A cam in an outdoor stop switch clicks between two positions because a pair of these pins press on it, which makes 4,000 a year. Measured from the cam's axis, the pin slides in a greased 10 mm bore that runs from 32 to 69.5 mm, its nose rests in a seat of 5 mm radius centred at 28 mm, and the cam lifts it 6.2 mm. A spring of 7.2 mm outside diameter pushes it with 52 to 74 N and needs 46 mm of length up to a plug at 76 mm, which may be set 3 mm further in; at the end of its turn the cam also strikes the pin's side with 200 N.

Spring and pin have to share 53 mm between the nose tip and the plug, so the spring goes inside the pin. A 7.8 mm pocket, 33 mm deep, gives it room and leaves 7 mm of solid nose. A solid pin with the spring behind it would need another 33 mm.

At 40 mm long, the pin is guided over 31 mm when seated, which keeps it from tilting under the side load. Lifted, its end reaches 69.2 mm, still inside the plain bore and 3.8 mm short of the plug at its deepest setting.

The nose is a full radius that matches the seat. The outside is 9.95 mm, 0.05 mm under the bore, and the wall round the pocket about 1.1 mm.

Stainless 420 can be hardened against the cam and resists damp. The pin is turned, drilled, hardened, and then ground where it slides.

CAD program (CadQuery, mm):

```python
"""Detent pin. Z = 0 is the nose tip, 23 mm from the cam's axis when seated; +Z points away from the cam."""

import math

import cadquery as cq

PLAY = 0.05
PIN_BORE, PIN_L, POCKET_D, POCKET_FLOOR = 10, 40, 7.8, 7  # the spring lies inside the pin

r = (PIN_BORE - PLAY) / 2
pin = (
    cq.Workplane("XZ")
    .threePointArc((r * math.sqrt(0.5), r * (1 - math.sqrt(0.5))), (r, r))
    .lineTo(r, PIN_L)
    .lineTo(0, PIN_L)
    .close()
    .revolve(360, (0, 0), (0, 1))
    .faces(">Z")
    .workplane(origin=(0, 0, PIN_L))
    .hole(POCKET_D, PIN_L - POCKET_FLOOR)
)

result = pin
```
